An electrics housing on a barn robot is hosed down every day, and its flat lid needs a skirt that keeps the jet off the gasket. The lid plate is 730 by 510 mm with 35 mm corners. Beneath it stands the housing, 720 by 500 mm with 30 mm corners, whose gasket face lies 3.4 mm under the plate. On the housing's rear wall a charging block sticks out 19 mm, and its top is 48 mm under the plate. The lid is lifted off by hand for service. 200 are needed a year.

Water has to be kept from hitting the gap under the lid, so the rim hangs down all round and covers it by about 38 mm. It is 41 mm high, which leaves 7 mm above the charging block; a rim 50 mm high would land on it.

The rim follows the lid's edge, and its 1.9 mm wall stands 3.1 mm clear of the housing. The lid goes on without scraping, and water that gets in runs out again at the bottom. The sheet is 304 for the daily hosing. It is a plain strip, laser-cut, bent round the four 35 mm corners and closed by one seam, then welded tight to the lid plate and passivated. Standing on edge, it also stiffens the flat plate.

The model, in build123d:

```python
"""Lid rim."""

from build123d import *

SKIN = 1.9
SHEET = 3.04
HOUSING_W = 720
HOUSING_R = 30
LID_RIM_H = 44
LID_LAP = 5
HOUSING_L = 500
FRAME_CORNER = 6


def frame(width, length, radius, across, height, holes=(), hole_d=0):
    """A rounded rectangular ring on z = 0."""
    with BuildPart() as ring:
        with BuildSketch():
            RectangleRounded(width, length, radius)
            RectangleRounded(width - 2 * across, length - 2 * across, max(radius - across, FRAME_CORNER), mode=Mode.SUBTRACT)
        extrude(amount=height)
        if holes:
            with Locations(*holes):
                Hole(hole_d / 2)
    return ring.part


LID = (HOUSING_W + 2 * LID_LAP, HOUSING_L + 2 * LID_LAP, HOUSING_R + LID_LAP)

result = frame(*LID, SKIN, LID_RIM_H - SHEET)
```
